Design the outermost bass-side rib of a lute's bowl. The bowl has nine ribs at 20° steps about a lengthwise axis 6 mm in front of the soundboard's glue plane.

Outer profile, from the axis at the tail: 41 mm flat, a bend of radius 103 through 86°, 4 mm straight, a bend of radius 555 through 37°, then straight to the neck.

Edges: the next rib meets it on a plane through the axis, 20° behind the rim direction. The soundboard closes it along the glue plane. At the neck it ends flush with a face leaning 48° from square, 466.6 mm from the tail at the rim and farther toward the bowl's back. Its inside is glued to a block at each end and to the ends of seven cross bars between them, and a strip covers its tail outside.

The ribs share 430 N of string thrust, and the whole lute may weigh only 700 g. Heated rooms, 35 to 65 % humidity. 200 a year.

With 700 g for the whole lute, the rib must be thin: 1.6 mm maple veneer. Its profile bends in one direction only, so I cut it flat and bend it hot over a form. The tightest bend, radius 103, is 64 times the thickness, which is gentle.

Seen flat, it is a long leaf, about 45 mm at its widest. The width follows from the 20° fan, less the strip that the soundboard plane cuts off because the axis lies 6 mm in front of it.

The seam edge is bevelled by router along the plane through the bowl's axis, so that it meets the next rib over the full 1.6 mm; a square-cut edge would touch along one line only. The rim edge is trimmed to the soundboard plane. The neck end is cut on the slanted joint face, so rib and block together present one flat surface to the neck.

CAD program (OpenSCAD, mm):

```openscad
/*
Rib 1, drawn in the middle rib's place: Y runs along the bowl's axis from the tail, and the outside faces -Z.

rib_turn(1) brings it to its own place on the bass side, with the soundboard's glue plane at Z = 0.
*/

$fn = 720;

STRING_L = 609.6;
BRIDGE_Y = 83;
NUT_Y = BRIDGE_Y + STRING_L;
RIBS = 9;
RIB_T = 1.6;
RIB_W = 57;
RIB_ANGLE = 180 / RIBS;
HALF = RIB_ANGLE / 2;
TAIL_FLAT = 41;
TAIL_R = 103;
TAIL_BEND = 86;
WAIST_FLAT = 4;
SIDE_R = 555;
SIDE_BEND = 37;
NECK_FLAT = 80;
AXIS_Z = 6; // the ribs fan about an axis this far in front of the rim
NECK_L = 226;
JOINT_Y = NUT_Y - NECK_L;
JOINT_SLANT = 48; // the slant at which the bowl's cone is cut to the neck's section
FAR = 600;

function way(angle) = [cos(angle), sin(angle)];

TAIL_CENTRE = [TAIL_FLAT, TAIL_R];
SIDE_CENTRE = TAIL_CENTRE + way(TAIL_BEND) * WAIST_FLAT + way(TAIL_BEND + 90) * (SIDE_R - TAIL_R);

function arc(centre, r, start, bend) =
    let (steps = ceil($fn * bend / 360))
    [for (k = [0:steps]) centre + way(start + bend * k / steps) * r];

// The rib's profile, inset from its outer face: tip, both bends, neck end.
// x runs from the bowl's axis, y along it.
function rib_points(inset) =
    let (
        tail = arc(TAIL_CENTRE, TAIL_R - inset, -90, TAIL_BEND),
        side = arc(SIDE_CENTRE, SIDE_R - inset, TAIL_BEND - 90, SIDE_BEND),
        neck = side[len(side) - 1] + way(TAIL_BEND + SIDE_BEND) * NECK_FLAT
    )
    concat([[0, inset]], tail, side, [neck]);

// An untrimmed strip that follows the middle rib between two insets.
module rib_strip(outer, inner) {
    a = rib_points(outer);
    b = rib_points(inner);
    rotate([0, 90, 0])
        linear_extrude(RIB_W, center = true)
            polygon(concat(a, [for (i = [len(b) - 1:-1:0]) b[i]]));
}

// Rib 1 lies on the bass side.
function rib_angle(n) = ((RIBS + 1) / 2 - n) * RIB_ANGLE;

module rib_turn(n) {
    translate([0, 0, AXIS_Z]) rotate([0, rib_angle(n), 0]) children();
}

module rib_turn_back(n) {
    rotate([0, -rib_angle(n), 0]) translate([0, 0, -AXIS_Z]) children();
}

// everything above the XY plane
module waste() {
    translate([-FAR, -FAR, 0]) cube([2 * FAR, 2 * FAR, FAR]);
}

// both edges are cut toward the bowl's axis; the seam edge keeps this bevel, and the rim trim below removes the other
module wedge() {
    rotate([90, 0, 0])
        linear_extrude(2 * FAR, center = true)
            polygon([[0, 0], [-FAR * tan(HALF), -FAR], [FAR * tan(HALF), -FAR]]);
}

module rib(n) {
    rib_turn_back(n)
        difference() {
            rib_turn(n)
                intersection() {
                    rib_strip(0, RIB_T);
                    wedge();
                }
            // flush with the neck block's face and with the rim
            translate([0, JOINT_Y, 0]) rotate([JOINT_SLANT - 90, 0, 0]) waste();
            waste();
        }
}

rib(1);
```
